This is the moving rod of an electric cylinder, 180 a year, used indoors among dust and fluff. From its foot end, a piston takes it with an M32 × 1.5 thread between 3 and 19 mm and a plain 32 mm pilot from 25 to 35 mm; a 16 mm screw with a 21.7 mm tip bush runs up inside to 242 mm, and a fitting with an M24 × 1.5 stud, 27 mm long, closes the top, with its ball centre at 387 mm. A dry PTFE-lined bush, 32 mm bore and 30 long, and a lip wiper guide and clean it. At full stroke the bush's middle is 65 mm from the foot, while 1,900 N pushes the ball sideways and 4 kN presses along the axis.

The screw's tip bush asks for a 22 mm bore and the guide bush for 32 mm outside, so the wall is 5 mm. At the guide bush, 1,900 × 322 / 2,470 mm³ plus 10 MPa of thrust gives 257 MPa. C45 yields at about 305: enough, with little to spare.

The foot thread is M32, the rod's own diameter, so that the neck behind it keeps 29.8 mm. That neck is a shallow arc of 8 mm radius, because the piston's side load bends it and a sharp groove would concentrate the stress there. 

At 295 mm long, the top leaves 92 mm to the ball. It has an M24 × 1.5 thread, 32 mm deep with its relief.

Precision tube is turned, ground to 31.92 mm and hard chromed 20 µm. The dry bush and the wiper need that smooth, hard face.

The model, in build123d:

```python
"""Rod. Its foot thread, M32 x 1.5 6g, has the diameter of the ground face, and passes the piston's pilot with it."""

from build123d import *

THREAD_LEAD = 1
RELIEF_W = 3
RELIEF_DEPTH = 1.1
RELIEF_CLEAR = 0.25
LEAD_IN = 0.5
EDGE_BREAK = 0.3
ROD_D, ROD_PLAY = 32, 0.08  # as ground; the chrome adds 0.04, to 32 f7
ROD_BORE, ROD_L, ROD_LEAD_L, ROD_FOOT_M, ROD_FOOT_L, ROD_HEAD_M, ROD_HEAD_L = 22, 295, 1.5, ROD_D, 26, 24, 32
FOOT_RELIEF_R, FOOT_RELIEF_W = 8, 8  # the neck behind the rod's foot thread carries the piston's side load, so it is a shallow arc


def half_section(*points):
    """The half section (radius, z) of a turned piece, to be revolved about Z."""
    with BuildSketch(Plane.XZ) as sketch:
        Polygon(*points, align=None)
    return sketch.sketch


R, r, neck, head = (ROD_D - ROD_PLAY) / 2, ROD_BORE / 2, ROD_FOOT_M / 2 - RELIEF_DEPTH, ROD_HEAD_M / 2
relief, floor = head + RELIEF_CLEAR, ROD_L - ROD_HEAD_L
with BuildPart() as rod:
    revolve(half_section(
        (r + LEAD_IN, 0), (R - THREAD_LEAD, 0), (R, THREAD_LEAD),  # thread for the piston
        (R, ROD_L - ROD_LEAD_L), (R - LEAD_IN, ROD_L),  # running face
        (head + EDGE_BREAK, ROD_L), (head, ROD_L - EDGE_BREAK), (head, floor + RELIEF_W),  # thread for the rod end
        (relief, floor + RELIEF_W), (relief, floor), (r, floor), (r, LEAD_IN)), Axis.Z)
    with Locations((0, 0, ROD_FOOT_L - FOOT_RELIEF_W / 2)):
        Torus(neck + FOOT_RELIEF_R, FOOT_RELIEF_R, mode=Mode.SUBTRACT)

result = rod.part
```
